- Job: holds up the column of a hand-cranked desk toy and keeps it from tipping. 200 a year.
- Datum: the column's axis at desk level; heights are above the desk.
- Column: 12 mm square, pushed in by hand from above, its lower end at 2 mm. It must be held up to 34 mm.
- The column ends in two springy legs, 16 mm long, at front and rear. Each has a barb 0.6 mm proud, with its catching face 3 mm above the end. A blade must be able to press the legs in for removal.
- Weight: 76 g in all, centred about 10 mm left of the axis and 60 mm up. It shifts by up to 5 mm as the toy moves.
- Must stand unaided on a 10° slope.
- Room: 100 mm by 100 mm on the desk. A turning grip sweeps down to 62 mm on the right.
- Indoors, to 35 °C.

The weight sits left of the column, so I shift the plate 10 mm left to lie under it. At 80 mm square the nearest edge is still 35 mm from the weight at its worst. It tips at atan(35/60), about 30°, and the slope is 10°.

I print it in PLA filament, underside on the bed, which needs no tooling for 200 pieces. The plate is 8 mm thick. A 20 mm square plinth rises to 34 mm and gives the column 32 mm of depth, with a 2 mm fillet at its root.

The socket is 12.3 mm square, because a printed hole cannot be trusted to grip all over. Two rings of four small pads, at 20 and 32 mm, stand 0.04 mm into the column's faces and crush to fit. Both rings lie above the springy legs. Four walls make the plinth solid behind them. A recess catches the barbs with 0.25 mm to spare, and a 4 mm slot through the floor lets a blade in from below.

The part in FreeCAD (millimetres):

```python
"""Foot."""

import FreeCAD as App
import Part
from FreeCAD import Vector

SLIP = 0.15
PRESS = 0.04  # interference, on the crush pads only; the barbs on the column's legs back up the press fit
PAD_SIDE, PAD_HIGH, PAD_RAMP = 0.4, 0.3, 1.3  # every socket has play, and small pads that crush take it up
CATCH_PLAY = 0.25  # behind a barb that has snapped in
LEAD_IN = 0.4
EDGE = 0.3
FOOT_SIDE, FOOT_HIGH, FOOT_CORNER, FOOT_EDGE = 80, 8, 18, 1.5
FOOT_X = -10  # the foot is centred under the toy's weight
PLINTH_TOP, PLINTH_SIDE, PLINTH_CORNER, PLINTH_ROOT = 34, 20, 3, 2
SLEEVE_SIDE = 12
SLEEVE_BOTTOM = 2
LEG_LONG = 16
LEG_BARB = 0.6
LEG_CATCH = 3
RELEASE_WIDE, RELEASE_REACH = 4, 3  # openings through which a blade presses the legs in
PAD_IN = 2  # from the ends of a fit to its pads


def edges_at(shape, z):
    """The edges whose centres lie at height z."""
    return [e for e in shape.Edges if abs(e.CenterOfMass.z - z) < 1e-5]


def centred_box(long, wide, bottom, top, x=0):
    """A box centred on (x, 0), from bottom to top."""
    return Part.makeBox(long, wide, top - bottom, Vector(x - long / 2, -wide / 2, bottom))


def crush_pad(at, toward, into, wide=PAD_SIDE):
    """A pad. Its ramp points toward the mate as that comes in, and its crest stands into the mate's face at that point."""
    half, root = PAD_SIDE / 2, PRESS - PAD_HIGH
    across = toward.cross(into)
    outline = [(-half - PAD_HIGH, root), (half + PAD_RAMP, root), (half, PRESS), (-half, PRESS)]
    points = [at + toward * u + into * v - across * (wide / 2) for u, v in outline]
    return Part.Face(Part.makePolygon(points + points[:1])).extrude(across * wide)


def square_socket(side, bottom, top, release_from, roof_pad=PAD_SIDE):
    """The pocket for a square bar that ends below in two barbed legs: a lead-in, two rings of pads that grip it above its legs, and a recess and a release opening for each barb."""
    wall, ledge = side / 2 + SLIP, bottom + LEG_CATCH + CATCH_PLAY
    outline = [
        (-wall, bottom), (wall, bottom), (wall, top - EDGE),
        (wall + EDGE, top), (-wall - EDGE, top), (-wall, top - EDGE),
    ]
    points = [Vector(x, -side, z) for x, z in outline]
    profile = Part.Face(Part.makePolygon(points + points[:1])).extrude(Vector(0, 2 * side, 0))
    pocket = profile.common(profile.rotated(Vector(0, 0, 0), Vector(0, 0, 1), 90))

    pads = []
    for level in (bottom + LEG_LONG + PAD_IN, top - PAD_IN):
        for x, y, wide in ((1, 0, roof_pad), (0, 1, PAD_SIDE), (-1, 0, PAD_SIDE), (0, -1, PAD_SIDE)):
            pads.append(crush_pad(Vector(x * side / 2, y * side / 2, level), Vector(0, 0, 1), Vector(-x, -y, 0), wide))
    pocket = pocket.cut(pads)

    recess = centred_box(2 * wall, 2 * (wall + LEG_BARB), bottom, ledge)
    release = centred_box(RELEASE_WIDE, side + 2 * RELEASE_REACH, release_from, ledge)
    return pocket.multiFuse([recess, release]).removeSplitter()


foot = centred_box(FOOT_SIDE, FOOT_SIDE, 0, FOOT_HIGH, FOOT_X)
foot = foot.makeFillet(FOOT_CORNER, edges_at(foot, FOOT_HIGH / 2))
foot = foot.makeChamfer(FOOT_EDGE, edges_at(foot, FOOT_HIGH))
foot = foot.makeChamfer(LEAD_IN, edges_at(foot, 0))

plinth = centred_box(PLINTH_SIDE, PLINTH_SIDE, FOOT_HIGH, PLINTH_TOP)
plinth = plinth.makeFillet(PLINTH_CORNER, edges_at(plinth, (FOOT_HIGH + PLINTH_TOP) / 2))
plinth = plinth.makeChamfer(EDGE if FOOT_EDGE < EDGE else FOOT_EDGE, edges_at(plinth, PLINTH_TOP))

foot = foot.fuse(plinth).removeSplitter()
reach = PLINTH_SIDE / 2 + 0.01
root_edges = [
    e for e in edges_at(foot, FOOT_HIGH)
    if abs(e.CenterOfMass.x) < reach and abs(e.CenterOfMass.y) < reach
]
foot = foot.makeFillet(PLINTH_ROOT, root_edges)

result = foot.cut(square_socket(SLEEVE_SIDE, SLEEVE_BOTTOM, PLINTH_TOP, release_from=0))
Part.show(result)
```
